- Carries ram air from above a drone's nose down to a pressure sensor.
- Datum: the wing plane, z up; the mast stands on the z axis.
- Held in a glued socket with a 4.1 mm bore, from z = 4 to z = 44. The hull's skin lies at z = 26.
- An air hose joins the lower end, and needs about 8 mm free below the socket.
- The opening must face straight forward, at least 55 mm above the skin and 30 mm ahead of the socket's axis, in undisturbed air.
- Worst load: a hand or a net cord pushing sideways at the top with 10 N.
- Salt water, sun.
- One per aircraft, 20 a year.

One bent tube does the whole job, with no joint to leak. It is 4 mm stainless with a 0.8 mm wall, which fits the socket with 0.1 mm for glue and leaves a 2.4 mm air passage. Polished stainless needs no coating that could chip into the opening.

The tube starts at z = −4, 8 mm below the socket, for the hose. It rises to z = 92, turns forward on a 10 mm radius and ends 40 mm ahead. The opening then stands 66 mm above the skin. The radius is 2.5 times the diameter, which bends without flattening much.

The weakest place is the socket's upper edge: 10 N × 48 mm / 5.5 mm³ = 88 MPa. A push at the forward tip also twists the tube and brings it to about 108 MPa, roughly half of the yield strength.

The part in CadQuery (millimetres):

```python
"""Mast."""

import cadquery as cq

MAST_D = 4
MAST_TOP = 92
MAST_REACH = 40
MAST_R = 10
MAST_SOCKET = (8, 4, 44)

MAST_END = MAST_SOCKET[1] - 8

path = (
    cq.Workplane("XZ")
    .moveTo(0, MAST_END)
    .lineTo(0, MAST_TOP - MAST_R)
    .tangentArcPoint((MAST_R, MAST_TOP), relative=False)
    .lineTo(MAST_REACH, MAST_TOP)
)

mast = (
    cq.Workplane("XY", origin=(0, 0, MAST_END))
    .circle(MAST_D / 2)
    .circle((MAST_D - 1.6) / 2)
    .sweep(path)
)

result = mast
```
